Two cable looms, 8 mm thick, run from a robot's belly to its legs. This part and a separate lid behind it grip them on the pelvis, so that waist and hip movements don't pull on the same loop.

Datum: the waist axis at hip height.

- It mounts on an aluminium face 46 mm behind the axis, with M3 threads at ±7 mm, height 44 mm. The metal there ends at height 29 mm; below it, two plates stand 14 mm apart.
- The looms come down through a plate that spans heights 52 to 65 mm and turns 45° each way. It has an arc slot 19 mm wide on a 65 mm radius.
- They leave to left and right at height 20 mm, swung 35° to the rear, bent no tighter than 20 mm.
- A cover closes round the guide from behind. It is 50 mm wide inside, and its roof's underside is at height 36 mm, with a slot 29 mm wide for what stands up into the plate.
- The lid's two M3 screws come from behind, on the middle line, at heights 18 and 28 mm.
- Looms must be laid in sideways, with their plugs on.

Five are needed a year.

Channels that bend in two planes are awkward to mill and simple to print, so this is sintered PA12, left unpainted. Its smooth bends don't cut the sleeves, but plain side mouths could: their front edges would be sharp, at 55°, and the looms flex over them whenever a hip moves. So I round these mouths to a 1 mm radius, and ask the lid's designer for the same on its half.

A post 28 mm wide and 14 mm deep, counted with its lid, stands up in the slot. That leaves 2.5 mm in front and 1.9 mm at the rear corners as the plate turns. It ends at 64 mm, inside the plate. The looms lie side by side, 14 mm apart, and bend outward on a 24 mm radius. The part is split along their middle: I shape the front half of each channel, and the lid closes the rest, so plugs never have to be threaded through. The upright channels are 7.6 mm for an 8 mm loom, which gives the grip.

Two M3 screws hold it, their heads sunk to leave 5 mm of nylon. A tongue, 13.4 mm wide, sits between the two plates under the metal and keeps the guide from swinging. The lid's screws go into inserts, because nylon threads wear when opened often.

CAD program (FreeCAD, mm):

```python
"""Loom guide. Holds both leg looms on the pelvis, from inside the waist plate's slot to behind the hips, so that each loop bends for one joint only"""

import math
import FreeCAD as App
import Part
from FreeCAD import Vector

HIP_X = 81  # middle of a leg
WAIST_RISE = 65  # hip pitch axis to the top of the waist plate
CLEAR = {2.5: 2.9, 3: 3.4, 4: 4.5, 5: 5.5}  # ISO 273 medium
HEAD_ROOM = {3: 6.5, 4: 8, 5: 10}  # ISO 4762 heads
BIG_HORN = 54
SLEW = (60, 76, 8)
SHIM_T = 2
CHEEK = 6  # thickness of each of the two plates beside the tongue
PELVIS_W = HIP_X - BIG_HORN  # the pitch horn, and the cover's side
HUB_L = 4  # from a pelvis side to its bearing
PELVIS_OUT = PELVIS_W - SHIM_T - SLEW[2] - HUB_L
PELVIS_IN = PELVIS_OUT - CHEEK
PELVIS_L = 46
PELVIS_TOP = 41
FLANGE_TOP = 47
LUG_FOOT = 29
GUIDE_X, GUIDE_Y, GUIDE_R, GUIDE_OUT, GUIDE_SWING = 7, 65, 24, 20, 35  # a leg's loom in its guide: where it comes down, its bend, and the height and angle to the rear at which it leaves
GUIDE_POST, GUIDE_TOP, GUIDE_W, GUIDE_BACK, GUIDE_WINGS = (14, 7), WAIST_RISE - 1, 24, 80, (13, 34)
GUIDE_PAD = 5
GUIDE_LID_Z = (18, 28)
GUIDE_GRIP = 0.4  # guide and lid squeeze a loom's sleeve by this
GUIDE_MOUTH = 1  # radius round the side mouths, over which the looms flex
TRUNK_D = 8
Y = Vector(0, 1, 0)
Z = Vector(0, 0, 1)
BOTH = (1, -1)

GUIDE_SCREWS = [Vector(s * GUIDE_X, GUIDE_Y, (PELVIS_TOP + FLANGE_TOP) / 2) for s in BOTH]
GUIDE_LID_SCREWS = [Vector(0, GUIDE_Y, z) for z in GUIDE_LID_Z]


def twin(*half):
    """An outline from its right half, top to bottom."""
    return [(-x, y) for x, y in half] + list(half[::-1])


def slab(corners, a, b):
    """Extrudes an outline along Z from a to b."""
    points = [Vector(x, y, a) for x, y in corners]
    return Part.Face(Part.makePolygon(points + points[:1])).extrude(Z * (b - a))


def block(x0, x1, y0, y1, z0, z1):
    return Part.makeBox(x1 - x0, y1 - y0, z1 - z0, Vector(x0, y0, z0))


def along(shape, axis):
    """The straight edges of a shape that run along an axis."""
    return [e for e in shape.Edges if abs((e.Vertexes[-1].Point - e.Vertexes[0].Point).dot(axis)) > e.Length - 1e-6]


def drill(shape, points, out, diameter, depth):
    for p in points:
        shape = shape.cut(Part.makeCylinder(diameter / 2, depth, p - out * depth, out))
    return shape


def counterbore(shape, points, out, size, depth, sunk):
    shape = drill(shape, points, out, CLEAR[size], depth)
    return drill(shape, points, out, HEAD_ROOM[size], sunk)


def guide_plane(side):
    """The plane in which a leg's loom bends from downward to outward; its origin is the corner of that bend."""
    swing = math.radians(GUIDE_SWING)
    out = Vector(side * math.cos(swing), math.sin(swing), 0)
    return Vector(side * GUIDE_X, GUIDE_Y, GUIDE_OUT), out, out.cross(Z)


def guide_half():
    """Post and wings round the two looms' channels; leaves what lies ahead of the looms."""
    (wide, deep), slope = GUIDE_POST, math.tan(math.radians(GUIDE_SWING))
    post = block(-wide, wide, GUIDE_Y - deep, GUIDE_Y + deep, GUIDE_WINGS[1], GUIDE_TOP)
    post = post.makeFillet(5, along(post, Z))
    wings = slab(twin((GUIDE_W, GUIDE_BACK), (GUIDE_W, GUIDE_Y + 3), (wide - 2, GUIDE_Y - deep)), *GUIDE_WINGS)
    wings = wings.makeFillet(2, [e for e in along(wings, Z) if abs(e.CenterOfMass.y - GUIDE_Y - 3) < 0.01])
    body = post.fuse(wings).removeSplitter()
    for s in BOTH:
        origin, out, normal = guide_plane(s)
        top = Vector(s * GUIDE_X, GUIDE_Y, GUIDE_TOP)
        start = origin + Z * GUIDE_R
        # the seams of the round tools face the rear, which is cut away
        disc = Part.Face(Part.Wire(Part.makeCircle(TRUNK_D / 2, start, Z))).rotated(start, Z, 90)
        body = body.cut(disc.revolve(start + out * GUIDE_R, normal, 100))
        narrow, wide_end = TRUNK_D - GUIDE_GRIP, TRUNK_D + 2
        bore = Part.makeCylinder(narrow / 2, GUIDE_TOP - start.z, start, Z)
        body = body.cut(bore.rotated(top, Z, 90))
        rise = (wide_end - narrow) / 2
        taper = Part.makeCone(narrow / 2, wide_end / 2, rise, top - Z * rise, Z)
        body = body.cut(taper.rotated(top, Z, 90))
    ahead = slab(twin((GUIDE_X, GUIDE_Y), (GUIDE_X + GUIDE_R, GUIDE_Y + GUIDE_R * slope), (GUIDE_X + GUIDE_R, 0)), 0, WAIST_RISE)
    return body.common(ahead)


face, half = GUIDE_Y - GUIDE_POST[1], GUIDE_POST[0] - 2
part = guide_half()
plate = block(-half, half, PELVIS_L, face + 2, LUG_FOOT - 3, FLANGE_TOP + 2)
plate = plate.makeFillet(2, along(plate, Y))
tongue = block(0.3 - PELVIS_IN, PELVIS_IN - 0.3, PELVIS_L - 3, PELVIS_L, LUG_FOOT - 3, LUG_FOOT - 0.3)  # a tongue between the pelvis sides
part = part.fuse(plate).fuse(tongue).removeSplitter()
part = counterbore(part, GUIDE_SCREWS, Y, 3, GUIDE_Y - PELVIS_L, GUIDE_Y - PELVIS_L - GUIDE_PAD)
part = drill(part, GUIDE_LID_SCREWS, Y, 4, GUIDE_POST[1])
mouths = [e for e in part.Edges if not isinstance(e.Curve, Part.Line) and abs(abs(e.CenterOfMass.x) - GUIDE_W) < 0.01]  # the only curved edges in the side faces
part = part.makeFillet(GUIDE_MOUTH, mouths)

result = part
Part.show(result)
```
